- Design the cover over the electronics of a small toy quadcopter. A child also switches the aircraft on and off through it.
- Datum: aircraft centre at ground level, z up, mm.
- It stands in a recess of the deck, floor at z 35.9. The recess has four hollow flanks of radius 30.8 about the rotor axes (x, y = ±36) and points 33.6 from the centre. The opening inside it has flanks of 32.3 and points at 31.7.
- Two frame posts at x = ±26.5, y = 0 end at z 32.4. Tapping screws of 1.4 mm come up through them and stand 4 above.
- Switch key: at x 0, y 2, top at z 33.9; 1.6 N, travel 0.2. Its height scatters a little.
- Wires reach z 39.4 at 20.5 from the centre.
- The guards beside it reach z 42.7; in an inverted fall (0.8 J) it should not land alone.
- 100,000 a year, used indoors.

A thin ABS moulding covers the opening and makes the switch button without another piece.

- **Shape:** a four-pointed star with hollow flanks follows the recess, 0.4 mm clear along the flanks. A shallow dome ends at z 42.8, level with the guards within 0.1 mm, so they share an inverted fall. Walls are 1.0 mm, the crown 1.1 mm.
- **Button:** a 0.5 mm slit frees a tongue in the crown. A 1.8 mm pusher under it stops 0.25 mm above the key, so that scatter in height cannot hold the switch down. Working the key bends the tongue 0.45 mm over 8.4 mm: strain 3 × 1.1 × 0.45 / (2 × 8.4²) = 1.1%, which ABS stands.
- **Mark:** a power symbol is grooved about 0.1 mm deep, so it needs no print.
- **Fixing:** two 3 mm bosses reach down through the opening to the posts, with pilots 6.2 mm deep that leave room beyond the screw tips.

The part in CadQuery (millimetres):

```python
"""Canopy."""

import cadquery as cq
from math import atan2, cos, hypot, radians, sin, sqrt, tan

WALL = 1.0
DRAFT = 0.7  # degrees
SLOPE = tan(radians(DRAFT))
LEAD_IN = 0.3
AXIS = 36
DIAGONAL = hypot(AXIS, AXIS)
UNDERSIDE, DECK = 28.5, 36.3
CANOPY_FOOT, CROWN, DOME_R, CROWN_WALL = 35.9, 42.8, 122, 1.1
CANOPY_STAR, CANOPY_LEAN = (31.2, 32.8), (0.68, 0.6)
POINT_ROLL, CROWN_ROLL = 1.3, 0.5
PANEL_EDGE, PANEL_FROM, PANEL_DEPTH = [(19, 4.1), (25, 2.6), (30, 1.9)], 22, 0.15
BUTTON_R, BUTTON_SLIT, BUTTON_NECK, BUTTON_ROOT = 5.7, 0.5, 3.7, 6.4
SYMBOL_R, SYMBOL_W, SYMBOL_DEPTH, SYMBOL_ARC = 4.1, 0.4, 0.15, 250
PUSHER_D, PUSHER_Y, PUSHER_GAP = 1.8, 2, 0.25  # the gap outlasts the scatter of posts, board and switch
CANOPY_BOSS, CANOPY_PILOT = 7.1, 6.2
PILOT_D = 1.1
PILOT_DEPTH = 4.7
BOSS_D = 3.0
CANOPY_SCREWS, CANOPY_SEAT = [(26.5, 0), (-26.5, 0)], 31.4
BOARD_Z, BOARD_T = 30.6, 0.8  # the board that carries the switch: underside, thickness
BOARD_TOP = BOARD_Z + BOARD_T
SWITCH = (4.2, 3.2, 1.8)
KEY_H = 0.7
KEY_TOP = BOARD_TOP + SWITCH[2] + KEY_H


def level(z):
    return cq.Workplane("XY", origin=(0, 0, z))


def star(size, lean, foot, height, inset=0):
    """A four-pointed body whose flanks and points lean in by so much a millimetre of height."""
    radius, point = size[0] + inset * hypot(1, lean[0]), size[1] - inset * hypot(1, lean[1])
    half = point - lean[1] * height
    cone = cq.Solid.makeCone(radius, radius + lean[0] * height, height)
    flanks = level(foot).polarArray(DIAGONAL, 45, 360, 4).eachpoint(lambda loc: cone.moved(loc))
    return (
        level(foot)
        .rect(2 * point, 2 * point)
        .workplane(offset=height)
        .rect(2 * half, 2 * half)
        .loft(ruled=True, combine=True)
        .cut(flanks)
    )


def dome(top, radius=DOME_R):
    """All that lies under a shallow spherical cap."""
    middle, rim = ((x, top - radius + sqrt(radius**2 - x**2)) for x in (AXIS / 2, AXIS + 2))
    return (
        cq.Workplane("XZ")
        .moveTo(0, top)
        .threePointArc(middle, rim)
        .lineTo(rim[0], UNDERSIDE)
        .lineTo(0, UNDERSIDE)
        .close()
        .revolve(360, (0, 0, 0), (0, 1, 0))
    )


def pilot(length=PILOT_DEPTH):
    """Cored hole for a tapping screw that comes from below, with its lead-in."""
    return (
        cq.Workplane("XZ")
        .polyline([
            (0, 0),
            (PILOT_D / 2 + 0.15, 0),
            (PILOT_D / 2 + length * SLOPE / 2, LEAD_IN),
            (PILOT_D / 2 - length * SLOPE / 2, length),
            (0, length),
        ])
        .close()
        .revolve(360, (0, 0, 0), (0, 1, 0))
    )


def button_slit():
    """The cut that frees the button's tongue on three sides."""
    shoulder = sqrt(BUTTON_R**2 - BUTTON_NECK**2)
    length = BUTTON_ROOT - shoulder + 1
    slit = cq.Sketch()
    for grow, mode in ((BUTTON_SLIT / 2, "a"), (-BUTTON_SLIT / 2, "s")):
        slit = (
            slit.circle(BUTTON_R + grow, mode=mode)
            .push([(0, -BUTTON_ROOT + length / 2)])
            .rect(2 * (BUTTON_NECK + grow), length, mode=mode)
            .reset()
        )
    return slit.clean()


def panel_bed():
    """A shallow bed in one point of the canopy, running out toward the crown."""
    tip = PANEL_EDGE[-1][0]
    start, end = (CROWN - DOME_R + sqrt(DOME_R**2 - x**2) for x in (PANEL_FROM, tip))
    left, right = ([(x, side * y) for x, y in PANEL_EDGE] for side in (1, -1))
    floor = cq.Plane(
        origin=(PANEL_FROM, 0, start),
        xDir=(0, 1, 0),
        normal=(start - end + PANEL_DEPTH, 0, tip - PANEL_FROM),
    )
    return (
        level(DECK)
        .moveTo(*left[0])
        .threePointArc(left[1], left[2])
        .lineTo(*right[2])
        .threePointArc(right[1], right[0])
        .close()
        .extrude(CROWN - DECK)
        .copyWorkplane(cq.Workplane(floor))
        .split(keepTop=True)
    )


def symbol_ring():
    """The open ring of the button's symbol, round at both ends."""
    half = radians(SYMBOL_ARC / 2)
    outer, inner = SYMBOL_R + SYMBOL_W / 2, SYMBOL_R - SYMBOL_W / 2

    def at(radius, angle):
        return radius * sin(angle), -radius * cos(angle)

    cap = at(hypot(SYMBOL_R, SYMBOL_W / 2), half + atan2(SYMBOL_W / 2, SYMBOL_R))
    return (
        level(CROWN - SYMBOL_DEPTH)
        .moveTo(*at(outer, -half))
        .threePointArc(at(outer, 0), at(outer, half))
        .threePointArc(cap, at(inner, half))
        .threePointArc(at(inner, 0), at(inner, -half))
        .threePointArc((-cap[0], cap[1]), at(outer, -half))
        .close()
        .extrude(1)
    )


def make_canopy():
    height, boss_foot = CROWN - CANOPY_FOOT + 0.1, CANOPY_SEAT + WALL
    room = star(CANOPY_STAR, CANOPY_LEAN, CANOPY_FOOT, height - 1, inset=WALL).intersect(dome(CROWN - CROWN_WALL))
    body = (
        star(CANOPY_STAR, CANOPY_LEAN, CANOPY_FOOT, height)
        .intersect(dome(CROWN))
        .edges()
        .filter(lambda e: e.BoundingBox().zmin < CANOPY_FOOT + 0.01 < e.Center().z)
        .fillet(POINT_ROLL)
        .faces(">Z")
        .edges()
        .fillet(CROWN_ROLL)
        .cut(room)
    )

    boss = cq.Solid.makeCone(BOSS_D / 2, BOSS_D / 2 + 0.1, CANOPY_BOSS)
    core = pilot(CANOPY_PILOT).val()
    screws = level(boss_foot).pushPoints(CANOPY_SCREWS)
    body = body.union(screws.eachpoint(lambda loc: boss.moved(loc)))
    body = body.cut(screws.eachpoint(lambda loc: core.moved(loc)))

    # the button's pusher
    pusher = cq.Solid.makeCone(
        PUSHER_D / 2,
        PUSHER_D / 2 + 0.1,
        CROWN - 0.5 - KEY_TOP - PUSHER_GAP,
        pnt=cq.Vector(0, PUSHER_Y, KEY_TOP + PUSHER_GAP),
    )
    body = body.union(cq.Workplane(obj=pusher))

    bed = panel_bed()
    for angle in (0, 90, 180, 270):
        body = body.cut(bed.rotate((0, 0, 0), (0, 0, 1), angle))

    body = body.cut(level(CROWN - 2).placeSketch(button_slit()).extrude(3))

    # the grooves moulded into the button: an open ring and a bar
    bar = (
        level(CROWN - SYMBOL_DEPTH)
        .center(0, 0.6 * SYMBOL_R)
        .slot2D(0.85 * SYMBOL_R, SYMBOL_W, 90)
        .extrude(1)
    )
    return body.cut(symbol_ring()).cut(bar)


result = make_canopy()
```
